A polishing head hangs from an upright plate 15 mm thick, and this base joins the upright to a steel table. Up to 12 kg hang 83 mm in front of the upright. The head is taken off for service and must return to within 0.1 mm.

From the middle of the upright's front face, x to the right and y to the rear, the upright has M8 threads in its lower edge at x = ±60, y = 7.5. Two ribs behind it reach to y = 115, with threads at x = ±60, y = 45. The table has M8 threads at x = ±82, y = -13 and 112, and two pressed-in 8 mm dowels at x = ±82, y = 82, which stand 12 mm out of it and whose distance can be off by some tenths. Along the centreline a motor passes 20 mm above the table. Forty a year.

The motor limits the height to 20 mm. I mill the foot from 15 mm aluminium tooling plate, which is flat as bought and leaves 5 mm of air.

It is 190 mm wide and reaches from 25 mm in front of the upright to 10 mm behind the ribs. The load tips it about its front edge with 118 N x 58 mm = 6.8 N m. The rear screws lie 137 mm from that edge and need only 50 N.

The upright and its ribs are screwed on from below. Their heads sit in counterbores 9 mm deep, so the foot lies flat on the table.

Two round dowel holes would bind if the dowels' distance is off. So one hole is round, 8.03 mm, and sets the place. The other is a slot of 10 x 8.05 mm along the line of the two; it only squares the foot and lets the distance vary by 1 mm each way.

With plain dowels the head can't be taken off: they stand 12 mm out of the table, and under the motor the foot can rise only 5 mm, which is 7 mm too little. So I ask the table's designer for 8 mm dowels of the same length with an M5 thread in their upper end (ISO 8735). The round hole and the slot go right through the foot. The dowels are drawn out upward through the foot, which then slides out to the rear. When it is back in place, they are driven in again through it.

The model, in OpenSCAD:

```openscad
/*
Stand foot. One dowel places it by a round hole, the other squares it by a slot.

y = 0 is the load's axis, 83 mm in front of the upright's front face; z = 0 is the underside, on the table.
*/

$fn = 96;
eps = 0.01;

function both(v) = [-v, v];

// Every point with one of the given x and y.
function grid(xs, ys) = [for (x = xs, y = ys) [x, y]];

CLEARANCE = 9;  // M8
COUNTERBORE = 14;
LEAD_IN = 0.5;
DOWEL_D = 8;
STAND_T = 15;
STAND_W = 190;
STAND_Y = 83;
SHELF_BACK = 143;
GUSSET_X = 60;
STAND_SCREWS = grid(both(GUSSET_X), [STAND_Y + STAND_T / 2, SHELF_BACK - 15]);
FOOT_Y = [58, 208];
FOOT_R = 4;
FOOT_SCREWS = grid(both(82), [70, 195]);
FOOT_DOWELS = grid(both(82), [165]);
FOOT_SLOT = [DOWEL_D + 2, DOWEL_D + 0.05];  // for the second dowel, along the line of the two

// Through holes for screws, counterbored by sunk.
module clearance(points, depth, sunk = 0) {
    for (p = points) translate([p.x, p.y, -eps]) {
        cylinder(d = CLEARANCE, h = depth + 2 * eps);
        if (sunk > 0)
            cylinder(d = COUNTERBORE, h = sunk + eps);
    }
}

// Bored or reamed seat with a lead-in.
module seat(point, d, depth) {
    translate([point.x, point.y, -eps]) {
        cylinder(d = d, h = depth + 2 * eps);
        cylinder(r1 = d / 2 + LEAD_IN + eps, r2 = d / 2, h = LEAD_IN + eps);
    }
}

module slot(size) {
    hull()
        for (x = both((size.x - size.y) / 2))
            translate([x, 0]) circle(d = size.y);
}

module plate() {
    linear_extrude(STAND_T)
        translate([-STAND_W / 2, FOOT_Y[0]])
            offset(r = FOOT_R) translate([FOOT_R, FOOT_R])
                square([STAND_W - 2 * FOOT_R, FOOT_Y[1] - FOOT_Y[0] - 2 * FOOT_R]);
}

difference() {
    plate();
    clearance(STAND_SCREWS, STAND_T, sunk = 9);
    clearance(FOOT_SCREWS, STAND_T);
    seat(FOOT_DOWELS[0], DOWEL_D + 0.03, STAND_T);  // right through, like the slot: the dowels are drawn out upward
    translate([FOOT_DOWELS[1].x, FOOT_DOWELS[1].y, -eps])
        linear_extrude(STAND_T + 2 * eps) slot(FOOT_SLOT);
}
```
